When its full file drawer is open, a rolling cabinet would tip forward. A weight under the rear of its floor prevents that and also takes the rear casters.

- Datum: underside of the floor, centre of the width, front line of the case.
- It must give at least 60 Nm about the line y = 52, where the front wheels touch the ground, and weigh no more than 25 kg.
- Free space: x = ±448, y = 80 to 448. The way in from below is narrower: 24 mm under the floor, flanges on the side walls and the back leave only x = ±438 and y up to 444.
- Rear casters: M10 x 15 stems at x = ±375, y = 410. Their seat is 20 mm below the floor, to stand level with the front pair. Each carries up to 55 kg.
- The floor is thin, already coated, and reached from above with a screwdriver. Walls stiffen it along y = 449, x = 50 and x = 449.
- It stays out of sight in a dry office. 4,000 a year.

Cheap mass, far back, in a slot 20 mm high: that is a length of stock flat bar. I take S235, 870 x 160 x 20 mm, sawn, drilled, tapped and painted black with the threads masked.

It weighs 870 x 160 x 20 x 7.85e-6 = 21.9 kg, or 21.8 kg once drilled. Its centre is at y = 367, so it gives 21.8 x 9.81 x 0.315 = 67 Nm. A bar 120 mm wide against the same rear edge would give only 54 Nm, too little.

The 20 mm thickness puts the caster seat at the right height without spacers. The stems screw straight into M10 threads in the bar, so no brackets or nuts are needed, and the floor simply rests on top.

Four M5 screws from above hold the bar when the wheels leave the ground. They sit near the rear wall, the partition and the right wall, where the thin floor is stiff. Their threads are 12 mm deep.

The bar's rear edge, at y = 447, stands above the back's flange. So the bar is lifted in 5 mm further forward and then pushed back; its ends pass the side flanges with 3 mm to spare.

The model, in OpenSCAD:

```openscad
// Counterweight. A flat bar, screwed under the rear of the coated case, where it also carries the casters.
//
// The origin is the middle of the bar's underside: x = 0, y = 367 and 20 mm below the floor in the case.

$fn = 96;

DEPTH = 450;
CASTER_X = 375;
CASTER_Y = 40;
WEIGHT = [870, 160, 20];  // holds the case down against the full, open file drawer and 95 N on its front
WEIGHT_Y = 367;
WEIGHT_SCREWS = [[-200, 430], [300, 430], [80, 305], [410, 305]];  // M5, where walls stiffen the floor
TAP_DRILL = 4.2;
TAP_L = 12;
STEM_D = 10;

eps = 0.01;

module hole(d) {
    translate([0, 0, -eps])
        cylinder(d = d, h = WEIGHT.z + 2 * eps);
}

module screw_hole() {
    hole(TAP_DRILL);
    translate([0, 0, WEIGHT.z - TAP_L])
        cylinder(d = 5, h = TAP_L + eps);
}

module bar() {
    difference() {
        translate([-WEIGHT.x / 2, -WEIGHT.y / 2, 0])
            cube(WEIGHT);

        for (p = WEIGHT_SCREWS)
            translate([p.x, p.y - WEIGHT_Y, 0])
                screw_hole();

        for (x = [-CASTER_X, CASTER_X])
            translate([x, DEPTH - CASTER_Y - WEIGHT_Y, 0])
                hole(STEM_D);
    }
}

bar();
```
